We need a flange between a strain wave gear and the torque-sensing ring on it, in the two largest joints of a robot arm: 200 a year. Heights count from the gear's output face, toward the ring.

- Gear: output ring of bore Ø102.2 and outside Ø138. Its wave generator spins 2 mm below the face.
- Sensing ring: clamped at +4 by twelve M6 screws on Ø122, which pass through to the gear. It bears from Ø110 to Ø138; inside that it is relieved by 1.5 mm, and its bore is Ø42.
- Cable tube: Ø35.07, pressed in from above, with its collar at +12. An encoder disc sits on its far end, so it must stand true.
- Grease seal 40 × 50 × 4, from −1.5 to +2.5, on the Ø40 rotor.

The joint passes up to 800 N·m. The gear is greased; the hollow rotor must stay free of grease.

Everything here is concentric, so I turn it from 6061 and drill the twelve holes afterwards. Aluminium is enough, because the plate is only squeezed. With some 15 kN in each screw and a friction of 0.15, the faces hold 12 × 15,000 × 0.15 × 0.061 = 1,650 N·m, twice the peak. That takes screws of class 12.9, and faces wiped free of grease before they are bolted up: with grease between them the friction falls to about 0.1, and the hold to 1,100 N·m.

The clamped plate is 4 mm thick. A spigot of Ø102.1 centres it in the gear, and a step of Ø109.9, 1 mm high, centres the sensing ring. The step stays 0.5 mm clear of the ring's relieved middle, so the ring can flex.

The tube gets a bore 9.5 mm long, in a hub with a 3 mm wall that rises to +12. That length keeps the tube straight. The hub is Ø41, which leaves 0.5 mm all round in the ring's bore. The seal's seat is Ø50 and opens toward the gear; its floor also supports the flange while the tube is pressed in.

The part in build123d (millimetres):

```python
"""Output flange 40."""

from build123d import *

class Sizes:
    """A named set of sizes. Round things are given by their radius."""

    def __init__(self, **sizes):
        self.__dict__.update(sizes)


LARGE = Sizes(stator=50, magnet=31, shaft=22.5, bore=18.5, bearing=29, bearing_name="6809", housing=58, screws=54, screw=3, shaft_seal=(21.5, 26.5), cam=20.5, grease_seal=(20, 25),
              brake=47, brake_length=15, disc=28, reader=24.3, tube=(15.5, 17.5), cable_height=26, bundle=6, shrink=0.045, press=0.03, waves=5, wave_sheet=0.5)
CAP = 8
SPACER = 4
BOARD = 1.6
SEAL = 4
HUB_PILOT = 3
HEAD_ROOM = 1.5
TUBE_SEAT = Sizes(wall=3, height=8, press=0.035)  # the output flange's hub, which holds the cable tube true
PILOT = 0.05  # what a turned spigot is smaller than its bore, on the radius
DOWELS = (0, 90, 270)  # they stand unevenly, so that a link fits one way only


def drive(dowels=DOWELS, **sizes):
    """Heights along a drive's axis, from the face that it stands on toward the link that it turns."""
    j = Sizes(dowels=dowels, **sizes)
    j.outer_top = j.flange + j.hat + j.ring
    j.spline_base = j.outer_top + 1
    j.spline_top = j.spline_base + j.spline
    j.torque_base = j.spline_top + j.plate
    j.hub_height = j.rim + HEAD_ROOM + HUB_PILOT
    j.hub_top = j.torque_base + j.hub_height
    j.web_top = j.hub_top + j.web
    j.brake_back = -j.length - CAP - j.motor.brake_length
    j.board_top = j.brake_back - SPACER - BOARD
    j.lead, j.lead_hole = j.hub + 5, j.hub + 6
    j.sunk = j.gear_screws[2] + 0.5
    j.rated = round(j.torque * j.ratio * EFFICIENCY)
    j.spot_face = j.hub_screws[1] + WASHERS[j.hub_screws[2]][0] / 2 + 0.3
    return j


CLEAR = {2.5: 2.9, 3: 3.4, 4: 4.5, 5: 5.5, 6: 6.6, 8: 9, 12: 13.5}
WASHERS = {4: (9, 0.8), 5: (10, 1), 6: (12, 1.6), 8: (16, 1.6), 12: (24, 2.5)}  # ISO 7089
EFFICIENCY = 0.8
SIZE40 = drive(name="40", motor=LARGE, length=38, outer=85, flange=8, hat=4, ring=22, split=71, teeth=51, circular=69, spline=15, plate=4, rim=12.5, rim_inner=55,
               spoke=4.5, spoke_end=61, root=2.7, foil=2, hub=42, web=11, web_hole=24, sink=25, land=18, dowel=5, ratio=161, watts=750, torque=3.4, peak=800,
               fix_screws=(12, 79, 6, 45), gear_screws=(12, 61, 6, 40), hub_screws=(8, 33, 8, 25))


def polar(radius, angles, z=0):
    return [Rot(0, 0, a) * Pos(radius, 0, z) for a in angles]


def gear_circle(j, z=0):
    """The gear's screws stand between the spokes of the torque ring."""
    count, radius = j.gear_screws[:2]
    return polar(radius, range(0, 360, 360 // count), z)


def broken(points, edge=0.4):
    """A half section (radius, height) with its square outside corners chamfered; a third number is that corner's own chamfer."""
    area = sum(a[0] * b[1] - b[0] * a[1] for a, b in zip(points, points[1:] + points[:1]))
    out = []
    for before, here, after in zip(points[-1:] + points[:-1], points, points[1:] + points[:1]):
        p = Vector(here[:2])
        u, v = Vector(before[:2]) - p, Vector(after[:2]) - p
        size = here[2] if len(here) > 2 else min(edge, round(0.35 * min(u.length, v.length), 1))
        if size and p.X > 0 and abs(u.normalized().dot(v.normalized())) < 0.3 and v.cross(u).Z * area > 0:
            out += [tuple(p + w.normalized() * size)[:2] for w in (u, v)]
        else:
            out.append(here[:2])
    return out


def section(points, edge=0.4):
    """The sketch that a turned piece is revolved from."""
    return Face(Wire.make_polygon([(r, 0, z) for r, z in broken(points, edge)]))


def rod(radius, low, high, place=Location()):
    return Solid.make_cylinder(radius, high - low).moved(place * Pos(0, 0, low))


def through(d, depth):
    return rod(d / 2, -depth, 0)


def cut(tool, places=(Location(),), frame=Location()):
    add([tool.moved(frame * p) for p in places], mode=Mode.SUBTRACT)


def output_flange_section(j):
    """Its hub holds the cable tube; its bore takes the seal that keeps the gear's grease out of the hollow rotor."""
    tube, seal, in_spline, in_ring = j.motor.tube[1], j.motor.grease_seal[1], j.teeth + 0.1 - PILOT, j.rim_inner - PILOT
    hub, top = tube + TUBE_SEAT.wall, j.plate + TUBE_SEAT.height
    return [(seal, -1.5), (in_spline, -1.5), (in_spline, 0), (j.circular, 0), (j.circular, j.plate), (in_ring, j.plate), (in_ring, j.plate + 1), (hub, j.plate + 1), (hub, top), (tube, top),
            (tube, SEAL - 1.5), (seal, SEAL - 1.5)]


j = SIZE40

with BuildPart() as part:
    revolve(section(output_flange_section(j), 0.3), Axis.Z)
    cut(through(CLEAR[j.gear_screws[2]], j.plate), gear_circle(j, j.plate))

result = part.part
```
